Spray from a turning brush must not reach the robot's tracks. We need a curtain between them, hung from the brush unit's cross beam.

Heights are from the glass, with the bristles just touching. The beam's front face is vertical and has a T-slot at 119 mm that takes M5 nuts anywhere along it. A clamp bar 16 mm high, centred on the slot, is available. Side arms close the unit at 570 mm on either side of the middle. The bristles turn 15 mm in front of the beam's face.

In work the whole unit sits 8 mm lower. Module edges can stand 5 mm above their neighbours, and the curtain must do no harm if it brushes one. Sun, ozone and wash water act on it all year. Quantity: 120 a year.

A curtain that may touch glass has to be soft, and one that lives on a roof has to stand sun and ozone. EPDM sheet does both. At 2 mm thick it hangs flat and leaves about 13 mm to the bristles.

The lower edge is 14 mm above the glass with the bristles just touching. In work that becomes 6 mm, enough to pass a 5 mm edge. The upper edge ends level with the clamp bar, so the strip is 113 mm high. It is 1132 mm long, which leaves 4 mm at each side arm.

The shape is a plain rectangle with 2 mm corners, cut from sheet with its holes punched, so no mould is needed. Four 5.5 mm holes, 350 mm apart, take the M5 screws; the clamp bar spreads their grip between them.

The part in build123d (millimetres):

```python
"""Inner splash strip.

The origin is on the centre line of the beam's slot, 119 mm above the glass and midway between the side arms.
X runs along the strip, Y points up, and Z points from the beam's face to the brush.
"""

import math
from build123d import *

CLEAR = {3: 3.4, 4: 4.5, 5: 5.5, 6: 6.6, 8: 9, 10: 11, 12: 13}
HULL_X = 370
LINK = 117
LINK_ANGLE = 5
ALONG_LINK = Vector(math.cos(math.radians(LINK_ANGLE)), 0, math.sin(math.radians(LINK_ANGLE)))
CLEVIS_REACH = 28
LINK_AT = Vector(HULL_X + CLEVIS_REACH, 0, 66)
HANGER_AT = LINK_AT + ALONG_LINK * LINK
ARM_Y = 570
BEAM_H = 60
BEAM_SLOT = 15
BEAM_AT = HANGER_AT + Vector(0, 0, CLEVIS_REACH + BEAM_H / 2)
SPLASH_T, SPLASH_Z, SPLASH_Y, CLAMP_W = 2, 14, ARM_Y - 4, 16
APRON_SCREW_Y = range(-525, 526, 350)
CUT = Mode.SUBTRACT


def circles(d, points):
    with Locations(*points):
        Circle(d / 2, mode=CUT)


APRON_SCREW_Z = BEAM_AT.Z - BEAM_SLOT
half_length = SPLASH_Y
z0 = SPLASH_Z - APRON_SCREW_Z
z1 = CLAMP_W / 2
t = SPLASH_T
d = CLEAR[5]
holes = APRON_SCREW_Y

with BuildPart() as piece:
    with BuildSketch():
        with Locations((0, (z0 + z1) / 2)):
            RectangleRounded(2 * half_length, z1 - z0, 2)
        circles(d, [(y, 0) for y in holes])
    extrude(amount=t)

result = piece.part
```
